In a 100:1 strain wave gear, this part turns the wave of an oval bearing into slow rotation. From its clamped front face, the bearing's balls run 35 mm behind; the bearing is Ø80 × 13 and sprung outward by 0.38 mm at each end of its long axis. Round it stands a fixed ring gear with 202 spaces of module 0.4, tip diameter 82.44, from 26 to 42 mm. The front is clamped to the output by twelve M5 screws and keyed by six Ø4 m6 pins, all on Ø47, under a retainer with a Ø26 spigot. The retainer bears on Ø55 and widens inside the part to Ø77, from 8 to 20.5 mm. An output sleeve of Ø82.5 bore surrounds it from 1 to 24.7 mm. It carries 281 Nm at peak and is bent twice a motor turn, at 3,000 rpm, in grease. We need 600 a year.

A ratio of 100 against 202 spaces takes 200 teeth. The part must bend millions of times and still carry torque, so it is 42CrMo4 at 36 HRC, with a wall of 0.4 mm. Peak shear is 69 MPa in the wall, and 281,000 / (2π × 32² × 0.4) = 109 MPa in the diaphragm at Ø64. From there the diaphragm thickens to 0.6 mm at the Ø55 boss and runs into it through a 1.5 mm radius.

Sprung, the cup flares towards its mouth. Its teeth therefore sink by 0.38 × 7 / 32.5 = 0.08 mm there, and their tips are lowered by 0.15 mm at the other end, so contact spreads along the face.

So thin a wall would give way under the tool. The bar is bored and drilled while thick, and its six pin holes are reamed to 4 H7 within a position zone of 0.02 mm, so that the screws can draw the cup onto all six pins. Then it is turned thin on a plug, hobbed and polished. It leaves the machines round.

CAD program (FreeCAD, mm):

```python
"""Flexible cup, drawn about the z axis. Its clamped front face lies at z = 18, and z runs toward the mouth."""

import math
import FreeCAD as App
import Part
from FreeCAD import Vector

C03, C05 = [("chamfer", size) for size in (0.3, 0.5)]
R1, R15 = [("radius", size) for size in (1, 1.5)]
CLEARANCE = {2.5: 2.9, 4: 4.5, 5: 5.5, 6: 6.6}
CUP_SEAT_Z = 18
SPIGOT_D = 26
HUB_SCREWS = 12
HUB_SCREW_START = 0
HUB_PCD = 47
HUB_SCREW_M = 5
PINS = 6
PIN_START = 15
PIN_D = 4
MODULE, CUP_TEETH, PRESSURE_ANGLE, SHIFT, TOOTH_H = 0.4, 200, 14.5, 2.75, 0.65
WAVE = 0.95 * MODULE  # how far the cam spreads the cup at each end of its long axis, in the plane of the balls
CUP_ROOT_D = MODULE * (CUP_TEETH + 2 * SHIFT - 2.5)
CUP_TIP_D = CUP_ROOT_D + 2 * TOOTH_H
CUP_BORE, CUP_WALL, CUP_BASE_Z, RIM_Z, TEETH_Z, WAVE_BALL_Z, MOUTH_Z = 80, 0.4, 20.5, 43, 46.5, 53, 60
CUP_BOSS_D, DIAPHRAGM_ROOT_T, DIAPHRAGM_THIN_D = 55, 0.6, 64  # the diaphragm thickens toward the boss
LEAD_RELIEF, TIP_RELIEF = WAVE * (MOUTH_Z - WAVE_BALL_Z) / (WAVE_BALL_Z - CUP_BASE_Z), 0.15
CUP_D = CUP_BORE + 2 * CUP_WALL
CUP_OUTSIDE = [(CUP_BOSS_D, CUP_SEAT_Z, C03), (CUP_BOSS_D, CUP_BASE_Z - DIAPHRAGM_ROOT_T, R15), (DIAPHRAGM_THIN_D, CUP_BASE_Z - CUP_WALL),
               (CUP_D, CUP_BASE_Z - CUP_WALL, ("radius", 1 + CUP_WALL)), (CUP_D, RIM_Z),
               (CUP_TIP_D - 2 * TIP_RELIEF, TEETH_Z), (CUP_TIP_D, WAVE_BALL_Z), (CUP_TIP_D - 2 * LEAD_RELIEF, MOUTH_Z, C03)]
CUP_INSIDE = [(SPIGOT_D, CUP_SEAT_Z, C03), (SPIGOT_D, CUP_BASE_Z, C05), (CUP_BORE, CUP_BASE_Z, R1), (CUP_BORE, MOUTH_Z, C03)]


def section(outside, inside):
    """The half section of a turned piece, from its outer and inner outline."""
    corners = [*outside, *reversed(inside)]
    points = [Vector(d / 2, 0, z) for d, z, *_ in corners]
    outline = []  # each corner as one point, the two ends of a chamfer or three points of an arc
    for i, (point, corner) in enumerate(zip(points, corners)):
        if len(corner) == 2:
            outline.append([point])
            continue
        kind, size = corner[2]
        back = (points[i - 1] - point).normalize()
        ahead = (points[(i + 1) % len(points)] - point).normalize()
        if kind == "chamfer":
            outline.append([point + back * size, point + ahead * size])
        else:
            half = back.getAngle(ahead) / 2
            reach = size / math.tan(half)
            middle = point + (back + ahead).normalize() * (size / math.sin(half) - size)
            outline.append([point + back * reach, middle, point + ahead * reach])
    edges = []
    for i, corner in enumerate(outline):
        edges.append(Part.LineSegment(outline[i - 1][-1], corner[0]).toShape())
        if len(corner) == 2:
            edges.append(Part.LineSegment(*corner).toShape())
        elif len(corner) == 3:
            edges.append(Part.Arc(*corner).toShape())
    return Part.Face(Part.Wire(edges))


def spaced(count, start=0):
    return [start + 360 * k / count for k in range(count)]


def on_circle(pcd, angles):
    return [(pcd / 2 * math.cos(math.radians(a)), pcd / 2 * math.sin(math.radians(a))) for a in angles]


def plain_hole(d, depth):
    """A flat-bottomed hole from z = 0 down, as a body to take away."""
    return Part.makeCylinder(d / 2, depth, Vector(0, 0, -depth))


def cup_tooth_angle(d):
    """Half the angle that a tooth of the cup takes up at diameter d, in degrees."""
    involute = lambda a: math.tan(a) - a
    pressure = math.radians(PRESSURE_ANGLE)
    there = math.acos(MODULE * CUP_TEETH * math.cos(pressure) / d)
    return math.degrees((math.pi / 2 + 2 * SHIFT * math.tan(pressure)) / CUP_TEETH + involute(pressure) - involute(there))


HUB_SCREW_PLACES = on_circle(HUB_PCD, spaced(HUB_SCREWS, HUB_SCREW_START))
PIN_PLACES = on_circle(HUB_PCD, spaced(PINS, PIN_START))


def cup_tooth_space():
    """One space between the cup's teeth, about the x axis: straight as far as the balls, then sinking toward the mouth."""
    flank = [on_circle(d, [180 / CUP_TEETH - cup_tooth_angle(d)])[0] for d in (CUP_ROOT_D, CUP_TIP_D + TOOTH_H / 4)]
    corners = [*[(x, -y) for x, y in flank], *reversed(flank)]
    wires = []
    for z, sunk in ((RIM_Z, 0), (WAVE_BALL_Z, 0), (MOUTH_Z, LEAD_RELIEF)):
        points = [Vector(x - sunk, y, z) for x, y in corners]
        wires.append(Part.makePolygon(points + points[:1]))
    return Part.makeLoft(wires, True, True)


# It is drawn round, as it is made. Fitted, the wave generator springs it oval: its teeth then stand 0.4 deep
# in the ring gear at both ends of the cam's long axis, and 0.35 clear on the short one
origin, axis = Vector(0, 0, 0), Vector(0, 0, 1)
space = cup_tooth_space()
cup = section(CUP_OUTSIDE, CUP_INSIDE).revolve(origin, axis, 360)
cup = cup.rotated(origin, axis, 180 / CUP_TEETH)  # the seam falls in a tooth space, so that no tooth is split

screw_hole = plain_hole(CLEARANCE[HUB_SCREW_M], CUP_BASE_Z - CUP_SEAT_Z)
pin_hole = plain_hole(PIN_D, CUP_BASE_Z - CUP_SEAT_Z)
holes = [screw_hole.translated(Vector(x, y, CUP_BASE_Z)) for x, y in HUB_SCREW_PLACES]
holes += [pin_hole.translated(Vector(x, y, CUP_BASE_Z)) for x, y in PIN_PLACES]
cup = cup.cut(holes)
cup = cup.cut([space.rotated(origin, axis, a) for a in spaced(CUP_TEETH, 180 / CUP_TEETH)])

result = cup
Part.show(result)
```
